- Task: lead the flux of a small permanent magnet through a coil to the face of a docking wall, where it attracts a like part of opposite polarity. A current pulse in the coil must be able to reverse that flux.
- Datum: the pole's outer face, z running inward along its axis.
- Wall: a 7.5 mm hole round the outer end, in a panel sunk 0.6 mm within the wall's raised frame. A gauge clamped on that frame sets the face 0.05 mm below it while the glue is wet, so the part must be free to float along its axis.
- Coil: bore 3.1 mm, from z = 1.15 to 6.91. A wire crosses behind it, up to z = 7.11, and must not be touched.
- Magnet: a ring 5 mm across and 1.5 long, bore 1.5, to be centred behind that wire.
- Pull: about 0.75 N for each pole.
- Put in from outside, the magnet from inside.
- 160 a year.

Mild steel carries the flux and gives it up easily when the coil reverses it; a hardened steel would hold on to its magnetism. Every surface is round about one axis, so I turn the part from bar and blacken it.

A 3 mm stem passes through the 3.1 mm bore. The head is 5 mm across and 0.9 long, which leaves 0.25 mm of glue between it and the coil. That gap is the float the gauge needs. The face falls away by 0.3 mm round a flat 3 mm land, which gathers the flux in the middle.

The stem ends in a shoulder at 7.55 mm, 0.44 mm behind the crossing wire. There a spigot, 1.4 mm across and 0.5 long, centres the magnet in its 1.5 mm bore. It is chamfered so that the ring finds it.

The model, in CadQuery:

```python
"""Pole."""

import cadquery as cq

SEAT_AT = 1.2
LEAD_IN = 0.3
POLE_D = 5
POLE_SUNK, POLE_FLOAT = 0.05, 0.25  # the height of the gauge's pads, so that docked walls meet on their frames and not on the poles; the glue line between head and coil
POLE_OUT = SEAT_AT - POLE_SUNK  # from the coil's front to the pole's face
POLE_HEAD = POLE_OUT - POLE_FLOAT
LAND_D, CROWN = 3, 0.3  # the face falls away round a flat land, which gathers the flux
STEM_D, SPIGOT_D, SPIGOT_L, SPIGOT_CHAMFER = 3, 1.4, 0.5, 0.15
LAYER_TURNS = 23
WIRE_PITCH = 0.24  # from turn to turn and from layer to layer, with the enamel and 4% slack
COIL_L = (LAYER_TURNS + 1) * WIRE_PITCH
TAIL_ROOM = 0.4  # between inner tail and magnet: 0.15 for the print, and 4% more length of coil
POLE_L = POLE_OUT + COIL_L + WIRE_PITCH + TAIL_ROOM  # to the magnet's shoulder

head, stem, spigot, end, c = POLE_D / 2, STEM_D / 2, SPIGOT_D / 2, POLE_L + SPIGOT_L, SPIGOT_CHAMFER
pole = (
    cq.Workplane("XZ")
    .polyline([(0, 0), (LAND_D / 2, 0), (head, CROWN), (head, POLE_HEAD), (stem, POLE_HEAD), (stem, POLE_L - LEAD_IN), (stem - LEAD_IN, POLE_L),
               (spigot, POLE_L), (spigot, end - c), (spigot - c, end), (0, end)])
    .close()
    .revolve(360, (0, 0, 0), (0, 1, 0))
)

result = pole
```
